Inside a robot's upper arm the wiring and air lines must part, so that the forearm's harness can be changed alone. A holder is needed for the fixed halves. The datum is the midpoint of its two mounting threads, on their pad.

- Mounting: two M4 threads, 14 mm apart, on a round-ended pad of 27 × 13 mm.
- Two-row plugs of 3 mm pitch, 2 × 9 and 2 × 11 contacts. They snap into windows of 28.3 × 7.2 and 34.3 × 7.2 mm, in sheet 2 mm thick. Each window needs an ear notch at both ends, 1.85 mm long and 4.1 high, and a latch notch above, 5 wide and 4 high.
- Two bulkhead air unions: 12.5 mm holes, nuts 14 mm across flats.
- A cover leaves 50 mm above the pad and 100 mm along the line of the threads.
- Plugging in by hand pushes with up to 100 N.
- 300 a year; some oil mist.

The plugs' latches fix the sheet at 2 mm, so I make an angle from S235, laser cut, bent once and zinc plated.

The wall is 84 mm wide and 46 mm high, which leaves 4 mm under the cover. The plugs lie one above the other, at 16 and 34 mm, with 6.8 mm of metal between the lower latch notch and the upper window. The unions stand beside them, 20 mm apart, so that both nuts can be turned.

The wall's weakest line runs through the lower window and the lower union, just below their middle, where about 40 mm of width is left. With 100 N on the upper plug it sees 100 × 20 / 26.7 = 75 MPa. The foot bears more, since it bends over the edge of the pad. Counted on the pad's 27 mm of width alone, it sees 100 × 33 / 18 = 183 MPa, still under the yield of 235.

The foot is 18 mm deep and the wall stands 12 mm from the screw line. The plugs hang over the screws, so the bracket is screwed down first. A trial piece should be checked with the bought plugs before a batch is cut.

CAD program (FreeCAD, mm):

```python
"""Plug bracket."""

import math
import FreeCAD as App
import Part
from FreeCAD import Vector


def pairs(*points):
    return [(x, s * y) for x, y in points for s in ((1, -1) if y else (1,))]


CLEAR = {4: 4.5}
PLUG = {"Micro-Fit": {"pitch": 3, "window": (1.3, 7.2), "ear": (1.85, 4.1)}}
LATCH_NOTCH = (5, 4)
BRACKET_HOLES = pairs((0, 7))
BRACKET_X = 12
BRACKET_T = {"plug": 2}


def angle_section(t, a, b, y):
    """A bent section with its outer corner at the origin, legs a along x and b along y, and an inner radius of one thickness."""
    def point(u, v):
        return Vector(BRACKET_X - u, y, v)

    inner = 2 * t - t * math.sqrt(0.5)
    outer = 2 * t - 2 * t * math.sqrt(0.5)
    edges = [
        Part.LineSegment(point(2 * t, 0), point(a, 0)).toShape(),
        Part.LineSegment(point(a, 0), point(a, t)).toShape(),
        Part.LineSegment(point(a, t), point(2 * t, t)).toShape(),
        Part.Arc(point(2 * t, t), point(inner, inner), point(t, 2 * t)).toShape(),
        Part.LineSegment(point(t, 2 * t), point(t, b)).toShape(),
        Part.LineSegment(point(t, b), point(0, b)).toShape(),
        Part.LineSegment(point(0, b), point(0, 2 * t)).toShape(),
        Part.Arc(point(0, 2 * t), point(outer, outer), point(2 * t, 0)).toShape(),
    ]
    return Part.Face(Part.Wire(edges))


BRACKET_FOOT = 18


def angle_bracket(t, sides, height, openings, holes=BRACKET_HOLES, hole=CLEAR[4]):
    section = angle_section(t, BRACKET_FOOT, height, sides[0])
    bracket = section.extrude(Vector(0, sides[1] - sides[0], 0))
    # the short edges across the top of the upright leg
    corners = [e for e in bracket.Edges
               if e.BoundBox.ZMin > height - 0.01 and e.BoundBox.YLength < 0.01]
    bracket = bracket.makeFillet(4, corners)
    drills = [Part.makeCylinder(hole / 2, t + 2, Vector(x, y, -1)) for x, y in holes]
    return bracket.cut(openings + drills).removeSplitter()


UNION_HOLE, PLUG_UNIONS = 12.5, [(28, 16), (28, 36)]
SIDES, HEIGHT = (-42, 42), 46
PLUGS = {"power": ((-12, 16), "Micro-Fit", 9), "encoder": ((-12, 34), "Micro-Fit", 11)}


def plug_bracket_openings(t):
    x0, depth = BRACKET_X - t - 1, t + 2
    openings = []
    for y, z in PLUG_UNIONS:
        openings.append(Part.makeCylinder(UNION_HOLE / 2, depth, Vector(x0, y, z), Vector(1, 0, 0)))
    for (y, z), series, pins in PLUGS.values():
        plug = PLUG[series]
        width, height = pins * plug["pitch"] + plug["window"][0], plug["window"][1]
        ear_width, ear_height = width + 2 * plug["ear"][0], plug["ear"][1]
        window = Part.makeBox(depth, width, height, Vector(x0, y - width / 2, z - height / 2))
        ears = Part.makeBox(depth, ear_width, ear_height, Vector(x0, y - ear_width / 2, z - ear_height / 2))
        notch = Part.makeBox(depth, LATCH_NOTCH[0], height / 2 + LATCH_NOTCH[1], Vector(x0, y - LATCH_NOTCH[0] / 2, z))
        openings.append(window.multiFuse([ears, notch]).removeSplitter())
    return openings


result = angle_bracket(BRACKET_T["plug"], SIDES, HEIGHT, plug_bracket_openings(BRACKET_T["plug"]))
Part.show(result)
```
